This bar drives the needle of an industrial sewing machine, up to 3,000 strokes a minute, 34 mm each. Measure from its lower end at the top of the stroke. It slides in two reamed 8 mm bearings, 24 to 36 mm and 89 to 101 mm up, and must stay in both all the way down. The frame closes over it at 148 mm. A clamp with a set screw grips it between the bearings and can push with 235 N at mid-stroke if the machine jams. The link that drives the clamp acts on it 18 mm to the right of the bar's axis. The needle has a round 2.0 mm shank, 11 mm long, enters from below and is held from the right by an M2.5 screw. A thread eyelet is fixed to the front by an M2.5 screw 12 mm up. The hook's point passes the needle 0.1 mm away, so play counts. Oil comes by hand only. 400 a year.

At the bottom of its stroke the bar has dropped 34 mm, so the top of the upper bearing is then 101 + 34 = 135 mm above its lower end. I make the bar 138 mm long: it stays in the bearing with 3 mm to spare and keeps clear of the frame above.

With so little oil the surface must be hard, and with 0.1 mm at the hook it must be true. Hardened shafting, ground to 7.97 mm, leaves 0.03 mm of play in the bearings. Its lowest 20 mm never reach a bearing, so I have them annealed before grinding; otherwise the two M2.5 threads could not be tapped.

The needle's hole is 2.05 mm and 8 mm deep, with its screw 6 mm up, well onto the shank. The eyelet's M2.5 thread goes right through at 12 mm, above the end of that hole. It leaves the smallest section, about 30 mm², where 235 N makes only 8 N/mm². The bar is stressed more at the clamp, where the link's offset bends it with 235 × 18 = 4,230 N·mm. Even if one side of the clamp took all of that, the full section, with its modulus of 49.7 mm³, would see 85 N/mm², which hardened shafting bears easily.

The model, in CadQuery:

```python
"""Needle bar."""

import cadquery as cq

FINE = 0.03  # play of all that guides the needle past the hook's point
BAR = 8
NEEDLE_BAR_L = 138
NEEDLE_SEAT = 8
NEEDLE_D = 2.05
TAP_D = 2.5

rod = (
    cq.Workplane("XY")
    .circle((BAR - FINE) / 2)
    .extrude(NEEDLE_BAR_L)
    .faces("<Z or >Z")
    .edges()
    .chamfer(0.4)
)

# Blind needle seat with its drill point
r = NEEDLE_D / 2
needle_seat = (
    cq.Workplane("XZ")
    .polyline([(0, 0), (r, 0), (r, NEEDLE_SEAT), (0, NEEDLE_SEAT + 0.6 * r)])
    .close()
    .revolve(360, (0, 0, 0), (0, 1, 0))
)

# Needle screw, from the side to the bar's axis
needle_screw = cq.Workplane("YZ", origin=(0, 0, 6)).circle(TAP_D / 2).extrude(BAR / 2)

# Tapped hole right across the bar
cross_hole = cq.Workplane("XZ", origin=(0, 0, 12)).circle(TAP_D / 2).extrude(BAR / 2, both=True)

result = rod.cut(needle_seat).cut(needle_screw).cut(cross_hole)
```
